On a small motor's 1 mm hardened shaft, something must set how far the rotor can float toward the front bush. Measured back from the bush's inner face, a thrust washer 1.8 mm across fills 0.15 to 0.35 mm and needs a firm, square face behind it; the windings begin at 1.1 mm, outside a radius of 1.25 mm, and the stacked iron core begins at about 2.05 mm, give or take the stack's own error. Behind the core sits the commutator, whose far end, at 12.45 mm, backs the rear thrust washer. A drop can throw the 3 g rotor forward with some 15 N, and one is needed for each of 200,000 motors a year.

If a tube filled the space up to the core, the error of the whole stack would go into the end play. I make a short collar instead, 1 mm long, which is pressed on to a gauged length, 12.1 mm from the commutator's far end to the collar's washer face, and stops 0.7 mm short of the core.

It is turned from free-cutting brass, 2 mm across. That backs the whole washer and stays 0.25 mm inside the windings. The bore is 0.98 mm, 0.02 under the shaft. This is 2% of the diameter, so the brass yields slightly and the grip changes little with tolerance; that it holds 15 N is still to be tested.

Only the bore's edge toward the core has a chamfer, 0.1 mm, because that end goes on first. The washer's face stays flat and full.

The model, in build123d:

```python
"""Rotor spacer. z = 0 is the face toward the core."""

from build123d import *

FINE_PRESS = 0.02
EDGE = 0.1
ROTOR_SHAFT_D = 1
ROTOR_SPACER_D, ROTOR_SPACER_L = 2, 1  # pressed on to a gauged length from the commutator, 0.7 clear of the core, whose height then doesn't count


def turned(outline):
    """A turned body from its outline of (radius, z)."""
    with BuildPart() as body:
        with BuildSketch(Plane.XZ):
            Polygon(*outline, align=None)
        revolve(axis=Axis.Z)
    return body.part


bore, outside = (ROTOR_SHAFT_D - FINE_PRESS) / 2, ROTOR_SPACER_D / 2

result = turned([(bore + EDGE, 0), (outside, 0), (outside, ROTOR_SPACER_L), (bore, ROTOR_SPACER_L), (bore, EDGE)])
```
